The deck of a model aircraft's body has openings closed by screwed hatches, and at three hatch ends a cross-piece under the deck must receive the screws and stiffen the cut edge. Measured from the middle of the screw line, two M3 x 10 screws come down 25 mm to either side through hatch and deck, 2.3 mm together; the deck opening starts 9 mm along the body from that line, and two 6 mm square spruce stringers run past with their inner faces 66 mm apart. Power leads cross under the middle of one of these pieces, 7 mm below the deck, the front hatch is opened for every battery change, and we need 900 a year.

The screws come out at every battery change, so threads cut in wood would soon strip. I use steel M3 blind nuts pressed in from below, where tightening pulls them into the wood. They set the thickness: a 4 mm barrel sits well in 6 mm birch plywood, and 6 mm still passes over the leads with 1 mm to spare. The screw reaches 7.7 mm below the deck, enough to fill the nut.

The piece is 66 mm long, so it fits between the stringers and is glued to them and to the deck. It is 18 mm wide with the screw line in the middle, which brings one edge flush with the deck opening and backs the thin deck right up to its cut. An 11 mm nut flange then has 3.5 mm of wood on each side. The two holes are 4.2 mm. Everything is a flat outline, so the laser cuts it complete, and it fits either way round.

CAD program (FreeCAD, mm):

```python
"""Hatch rail."""

import FreeCAD as App
import Part
from FreeCAD import Vector

THICK_PLY = 6
SMALL_TEE_HOLE = 4.2
STRINGER_Y = 33
HATCH_SCREW_Y = 25
RAIL = 18

front = -RAIL / 2

piece = Part.makeBox(RAIL, 2 * STRINGER_Y, THICK_PLY, Vector(front, -STRINGER_Y, 0))
for y in (-HATCH_SCREW_Y, HATCH_SCREW_Y):
    piece = piece.cut(Part.makeCylinder(SMALL_TEE_HOLE / 2, THICK_PLY, Vector(0, y, 0)))

result = piece
Part.show(result)
```
